- Closes a robot motor's rear end and carries bearings and sensors. Heights run from the housing's ledge.
- Housing: bore Ø84; M3 threads at radius 38.25, at 40°, 125°, 235° and 320°.
- Motor's rear bearing: Ø21, 6.5 to 10.5. Below it turn a Ø22 magnet ring, a nut 23.1 across corners and a Ø24 brake washer, its top level with the ledge. A Ø41 brake star turns 1.0 under the ledge.
- Output tube's bearing: Ø15, 11.4 to 15.4.
- Output encoder disc: Ø34, underside at 15.9. Its read head is 12.0 tall, needs a 0.2 air gap, and has two Ø2 pegs, 5.6 apart, at 231°.
- Motor read head, at 160°: its nose must come within 0.3 of the magnet ring.
- Both heads: radius 16.8, two M2 screws 12.6 apart.
- Brake solenoid: M6, radius 19.5, 97°; its pin takes 41 N sideways.
- Circuit board: three M2.5 standoffs at radius 37.5, at 70°, 180° and 290°.
- Cables pass at 0°, in a bundle up to 20 wide, no nearer the axis than 36.7.
- 6,000 a year.

Each magnet must keep its gap to its read head, so both bearings and both heads belong on one piece. A knock on cap or board then cannot shift an angle reading.

I turn it from 6061-T6 as a disc with a hub. The output head sets the disc's thickness: 15.9 − 0.2 − 12.0 = 3.7 mm. That also gives the solenoid's M6 thread enough length for its 41 N. The rim is Ø83.96, for a close fit in the housing.

The Ø27 hub stops at 15.0, clear of the encoder disc. Its bearing seats are Ø21.03 and Ø15.03, with 0.03 mm for retaining compound, so thin bearings are not squeezed. Below them a Ø24.5 room clears washer, nut and magnet ring.

An 8 mm cutter opens a window through the hub for the motor head's nose. A notch 22 mm wide in the rim, with rounded corners, passes the cables.

CAD program (build123d, mm):

```python
"""Large end shield. The housing's ledge, from which the brief counts heights, lies at z = 89.9 here (z_deck)."""

import functools
import math
from dataclasses import dataclass
from build123d import *

GAP = 0.5  # each link stands back so far from the plane in which two links part
SLIP = 0.04
BOND = 0.03
LOCATE = 0.02
NIP = 0.2  # stays open behind clamp ring and output flange, so that their screws clamp the roller bearing's rings at any width within the catalogue's 0.12
WALL = 3.5
RIM_SLOPE = 10
RIB_ANGLES = (40, 125, 235, 320)
POST_ANGLES = (70, 180, 290)
POST_LOW = 15
POST_HIGH = 5
THIN_W, THIN_RING, MOTOR_SEAL_W, OUTPUT_SEAL_W, LIP = 4, 7, 4, 4, 1  # 67-series bearings: width, outside less bore
REAR_OD = 21
TUBE_BEARING_OD = 15
TRACK_STEP = 0.2  # the motor seal's track is so much smaller than the bearing's seat behind it, so that the inner ring passes it untouched
HOLDER_L = 8.5
HOLDER_FLOOR = 2
HOLDER_PILOT = 1
HUB_T = 3
HUB_PILOT = 2
CAM_PILOT = 1.5
CAM_SET = 0.3
SLEEVE_WALL = 0.9
BOSS_WASHER_T = 2
TUBE_STOP = 1.5
KEY_D = 2
SLOT_W = 3.1
SLOT_DEEP = 5
WASHER_D = 24
WASHER_T = 1
SPRING_H = 1
NUT_T = 2.5
STAR_T = 1.5
PIN_AT = 19.5
PIN_ANGLE = 97
SHIELD_T = 3.7
SHIELD_HUB = 27
NOTCH_W = 22
NOTCH_R = 3.5
SHIELD_NOTCH = 9.5
GUARD_D, GUARD_BORE, GUARD_H = 44, 42, 3.5  # the skirt round a wrist's brake star
MOTOR_RING_HUB = 3.3
MOTOR_HEAD_ANGLE = 160
OUTPUT_HEAD_ANGLE = 231
HEAD_AT = 16.8
HEAD_SCREWS_AT = 6.3
HEAD_PEGS_AT = 2.8
WINDOW_D = 8
WINDOW_AT = 12.8
BOARD_T = 1.6
BAND_STEP = 1
BAND_T = 2
BAND_UNDER = 1.3
PITCH = {2: 0.4, 2.5: 0.45, 3: 0.5, 4: 0.7, 5: 0.8, 6: 1, 10: 0.75, 12: 1, 16: 1.5, 17: 1}  # M10 to M17 are fine threads
CLEARANCE = {2: 2.4, 2.5: 2.9, 3: 3.4, 4: 4.5, 5: 5.5, 6: 6.6}


@dataclass(frozen=True)
class Joint:
    """One size of joint. z runs from the gap at its output into the housing, and the port for the next link points along +x."""

    name: str
    d: float  # barrel
    port_z: float  # gap to the port's axis
    port: float  # axis to the gap at the port
    front: float  # the housing's front face
    rim: float  # the middle of the cap's slanted seat
    top: float  # the cap's flat top
    crown: float  # the cap's edge radius
    bore: float  # port bore and output spigot
    spigot: tuple  # its length, wall and disc
    radial: tuple  # screws through the port: thread, length, number, distance from the gap
    band_w: float
    clamp: tuple  # ring before the output bearing: thickness, bolt circle, thread, screw length
    roller: tuple  # crossed roller bearing: bore, outside, width, rollers' circle
    seal: tuple  # output seal: shaft, outside
    gear: int  # strain wave size
    spline: tuple  # circular spline: outside, width, bolt circle, screws
    cup: tuple  # flexspline: length below the circular spline, boss diameter, boss thickness, bore, bolt circle, screws, their thread and length
    output: tuple  # the output flange's screws, between the flexspline's: bolt circle, thread, length
    cam: tuple  # the wave generator's screws: bolt circle, thread, length
    nose: float  # the motor shaft at its front bearing
    tube_seal: tuple  # the seal between that shaft and the wire tube: outside, width
    motor: tuple  # outside, stack, overhang of the windings, stator bore, air gap, rotor bore, bare rim
    slots: tuple  # stator slots, rotor poles
    spring: tuple  # the brake's wave spring: sheet, nested turns, how far it is squeezed, newtons then

    port_place = property(lambda j: Pos(j.port, 0, j.port_z) * Rot(0, 90, 0))
    rim_plane = property(lambda j: Plane(Pos(0, 0, j.rim) * Rot(0, -RIM_SLOPE, 0)))
    step_d = property(lambda j: j.d - 2 * BAND_STEP)
    band_d = property(lambda j: j.step_d - BAND_UNDER + 2 * BAND_T)
    front_seat = property(lambda j: round(j.nose + THIN_RING + LOCATE, 2))  # the thin bearing is pressed on its shaft and only bonded here, so that it keeps its play
    track = property(lambda j: j.nose - TRACK_STEP)
    has_holder = property(lambda j: j.tube_seal[0] > j.nose)  # where the shaft's nose is too thin to take the tube seal
    guard_h = property(lambda j: GUARD_H if j.motor[0] < GUARD_D else 0)  # where the motor's leads begin under the brake star
    step_w = property(lambda j: j.band_w + 1)
    floor = property(lambda j: GAP + j.spigot[0])
    gear_room = property(lambda j: j.spline[0] + 2 * SLEEVE_WALL)
    gear_wall = property(lambda j: j.spline[0] + 2 * WALL + 2)
    rear_bore = property(lambda j: j.d - 6)
    cap_bore = property(lambda j: j.rear_bore + 0.5)
    post_r = property(lambda j: j.d / 2 - 7.5)
    rib_r = property(lambda j: j.d / 2 - 6.75)
    board_d = property(lambda j: j.d - 9)
    way_r = property(lambda j: j.d / 2 - 6)
    pitch_d = property(lambda j: j.gear * 2.54)
    z_roller = property(lambda j: GAP + j.clamp[0])
    z_output_seal = property(lambda j: j.z_roller - OUTPUT_SEAL_W)
    z_hub = property(lambda j: j.z_roller + j.roller[2])
    z_plate = property(lambda j: j.z_roller + HUB_PILOT + NIP)
    z_tube = property(lambda j: j.z_plate + TUBE_STOP)
    z_boss = property(lambda j: j.z_hub + HUB_T)
    z_washer = property(lambda j: j.z_boss + j.cup[2])
    z_heads = property(lambda j: j.z_washer + BOSS_WASHER_T)
    z_spline = property(lambda j: j.z_boss + j.cup[0])
    z_web = property(lambda j: j.z_spline + j.spline[1])
    z_nose = property(lambda j: j.z_web - CAM_SET - CAM_PILOT)
    z_cam_screws = property(lambda j: j.z_spline + (HOLDER_PILOT - HOLDER_FLOOR) * j.has_holder)
    z_holder = property(lambda j: j.z_spline + HOLDER_PILOT - HOLDER_L)
    z_tube_seal = property(lambda j: (j.z_holder if j.has_holder else j.z_nose) + j.tube_seal[1] + 0.2)  # the floor of its seat
    z_seal = property(lambda j: j.z_web + 0.6)
    z_bearing = property(lambda j: j.z_seal + MOTOR_SEAL_W + LIP)
    z_stack = property(lambda j: j.z_bearing + THIN_W + 1 + j.motor[2])
    z_barrel = property(lambda j: j.z_stack + j.motor[1])
    z_brake = property(lambda j: j.z_barrel + j.motor[2] - 1.5)
    z_star = property(lambda j: j.z_brake + 2 * WASHER_T + SPRING_H)
    z_deck = property(lambda j: j.z_star + STAR_T + WASHER_T)
    z_ring = property(lambda j: j.z_deck + NUT_T + 0.7)
    z_rear = property(lambda j: j.z_ring + MOTOR_RING_HUB)
    z_tail = property(lambda j: j.z_rear + THIN_W)
    z_guide = property(lambda j: j.z_tail + 0.9)
    z_encoder = property(lambda j: j.z_guide + THIN_W)
    z_shield = property(lambda j: j.z_deck + SHIELD_T)
    z_board = property(lambda j: j.z_shield + POST_LOW)
    z_top = property(lambda j: j.z_board + BOARD_T)
    z_post = property(lambda j: j.z_top + POST_HIGH)


LARGE = Joint("Large", d=90, port_z=62, port=58, front=13, rim=102, top=122, crown=13, bore=80, spigot=(12, 7, 3.6), radial=(4, 10, 8, 6.5), band_w=10.5,
              clamp=(6, 80, 4, 16), roller=(40, 65, 10, 52.5), seal=(50, 58), gear=20, spline=(70, 7.5, 62, 12), cup=(21.3, 32, 3, 16, 24, 8, 5, 12),
              output=(33, 4, 16), cam=(22, 3, 10), nose=30, tube_seal=(14, 3), motor=(60, 18, 4.5, 43, 0.6, 33, 1.8), slots=(18, 20), spring=(0.4, 2, 0.44, 210))
DOWN = (Align.CENTER, Align.CENTER, Align.MAX)


def half_outline(outside, inside=None):
    """(r, z) round half a section, from two lists of (diameter, z) or (diameter, z, chamfer) that both run up the axis."""
    inside = inside or [(0, outside[0][1]), (0, outside[-1][1])]
    corners, points = [(p[0] / 2, p[1], p[2] if len(p) > 2 else 0) for p in [*outside, *inside[::-1]]], []
    for k, (r, z, cut) in enumerate(corners):
        for other in (corners[k - 1], corners[(k + 1) % len(corners)])[: 2 if cut else 1]:
            share = cut and cut / math.dist((r, z), other[:2])
            points.append((r + (other[0] - r) * share, z + (other[1] - z) * share))
    return [p for k, p in enumerate(points) if math.dist(p, points[k - 1]) > 1e-6]


def half_section(outside, inside=None):
    return Face(Wire.make_polygon([(r, 0, z) for r, z in half_outline(outside, inside)]))


def ring_section(outer, inner, z0, z1, cut=0):
    return half_section([(outer, z0, cut), (outer, z1, cut)], [(inner, z0), (inner, z1)] if inner else None)


def polar(r, angle):
    return r * math.cos(math.radians(angle)), r * math.sin(math.radians(angle))


def circle_of(pcd, z, angles, facing=1):
    """Places on a bolt circle, with their z out of a face that looks up (1) or down (-1)."""
    return [Pos(*polar(pcd / 2, a), z) * Rot(0, 0 if facing > 0 else 180, 0) for a in angles]


@dataclass
class Holes:
    """Like holes, each running down the z of its place. A blind thread is drilled three pitches deeper, a blind reamed hole 1 mm, or by run_out."""

    places: list
    d: float
    depth: float
    kind: str = "drilled"  # or "tapped", "reamed"
    through: bool = False
    counterbore: tuple = None  # diameter, depth
    countersink: float = None
    run_out: float = None

    core_d = property(lambda h: round(h.d - PITCH[h.d], 2 if h.d < 4 else 1) if h.kind == "tapped" else round(h.d - 0.2, 1) if h.kind == "reamed" else h.d)
    usual_run_out = property(lambda h: 0 if h.through or h.kind == "drilled" else 3 * PITCH[h.d] if h.kind == "tapped" else 1)
    drill_depth = property(lambda h: h.depth + (h.usual_run_out if h.run_out is None else h.run_out))

    def section(self):
        steps = [(self.d, -self.depth), (self.d, 0)]
        if self.drill_depth > self.depth:
            steps[:0] = [(self.core_d, -self.drill_depth), (self.core_d, -self.depth)]
        if self.counterbore:
            steps[-1:] = [(self.d, -self.counterbore[1]), (self.counterbore[0], -self.counterbore[1]), (self.counterbore[0], 0)]
        if self.countersink:
            steps[-1:] = [(self.d, (self.d - self.countersink) / 2), (self.countersink + 1.2, 0.6)]
        elif self.through:
            steps[-1] = (steps[-1][0], 0.6)
        return half_section(steps)

    def solids(self):
        one = Solid.revolve(self.section(), 360, Axis.Z)
        return [place * one for place in self.places]


def all_of(holes):
    return [solid for some in holes for solid in some.solids()]


@dataclass
class Turned:
    """A turned piece: (diameter, z, chamfer) up its outside and its inside, grooves as (diameter, from, to), holes, and the places of slots."""

    outside: list
    inside: list
    holes: tuple = ()
    grooves: tuple = ()
    slots: tuple = ()


def turned(form):
    with BuildPart() as piece:
        revolve(half_section(form.outside, form.inside), Axis.Z)
        for d, z0, z1 in form.grooves:
            revolve(ring_section(d + 10, d, z0, z1), Axis.Z, mode=Mode.SUBTRACT)
        if form.holes:
            add(all_of(form.holes), mode=Mode.SUBTRACT)
        for place in form.slots:
            with Locations(place):
                Box(2 * SLOT_DEEP, SLOT_W, 2 * SLOT_DEEP, mode=Mode.SUBTRACT)
    return piece.part


def head_place(j, angle):
    """The middle of a read head's foot, with x outward."""
    return Rot(0, 0, angle) * Pos(HEAD_AT, 0, j.z_shield)


def head_screws(j, z=0):
    return [head_place(j, angle) * Pos(0, side * HEAD_SCREWS_AT, z) for angle in (MOTOR_HEAD_ANGLE, OUTPUT_HEAD_ANGLE) for side in (-1, 1)]


def end_shield_form(j):
    """Carries the rear bearing, the wire tube's bearing and both read heads, so that neither the motor's turning nor a load on cap or board moves a ring against its head;
    also the brake's solenoid and the board's standoffs. It is bonded on the rear bearing where the shaft sets that, and comes off again when warmed."""
    rim, room, seat, guide, top = j.rear_bore - SLIP, WASHER_D + 0.5, REAR_OD + BOND, TUBE_BEARING_OD + BOND, j.z_encoder - 0.4
    outside = [(rim, j.z_deck, 0.4), (rim, j.z_shield, 0.3), (SHIELD_HUB, j.z_shield), (SHIELD_HUB, top, 0.3)]
    inside = [(room, j.z_deck), (room, j.z_rear + 0.2), (seat, j.z_rear + 0.2, 0.3), (seat, j.z_tail + 0.3), (guide - 1.4, j.z_tail + 0.3), (guide - 1.4, j.z_guide), (guide, j.z_guide), (guide, top, 0.3)]
    if j.guard_h:  # a skirt keeps the motor's leads and the harness off the star's teeth
        outside[:0] = [(GUARD_D, j.z_deck - j.guard_h, 0.4), (GUARD_D, j.z_deck)]
        inside[:0] = [(GUARD_BORE, j.z_deck - j.guard_h, 0.3), (GUARD_BORE, j.z_deck)]
    return Turned(outside, inside,
                  [Holes(circle_of(2 * j.rib_r, j.z_shield, RIB_ANGLES), CLEARANCE[3], SHIELD_T, through=True),
                   Holes(circle_of(2 * j.post_r, j.z_shield, POST_ANGLES), 2.5, SHIELD_T, "tapped", through=True),
                   Holes(circle_of(2 * PIN_AT, j.z_shield, [PIN_ANGLE]), 6, SHIELD_T, "tapped", through=True),
                   Holes(head_screws(j), 2, SHIELD_T, "tapped", through=True),
                   Holes([head_place(j, OUTPUT_HEAD_ANGLE) * Pos(0, side * HEAD_PEGS_AT) for side in (-1, 1)], KEY_D, SHIELD_T, "reamed", through=True)])


def shield_windows(j):
    """The floors of the cuts from the front: through the hub for the motor head's nose, and through the skirt for the brake's pin."""
    return [Pos(*polar(WINDOW_AT, MOTOR_HEAD_ANGLE), j.z_rear), *([Pos(*polar(PIN_AT, PIN_ANGLE), j.z_deck)] if j.guard_h else [])]


def cable_notch(j, z, depth):
    """The notch by which harness and motor lead pass the end shield and the board."""
    face = Face.make_rect(2 * depth, NOTCH_W, Plane((j.d / 2, 0, z)))
    return face.fillet_2d(NOTCH_R, face.vertices())


@functools.cache
def make_end_shield(j):
    disc = turned(end_shield_form(j))
    with BuildPart() as shield:
        add(disc)
        extrude(cable_notch(j, j.z_deck, SHIELD_NOTCH), SHIELD_T, mode=Mode.SUBTRACT)
        with Locations(*shield_windows(j)):
            Cylinder(WINDOW_D / 2, j.z_rear - j.z_deck, align=DOWN, mode=Mode.SUBTRACT)
    return shield.part


result = make_end_shield(LARGE)
```
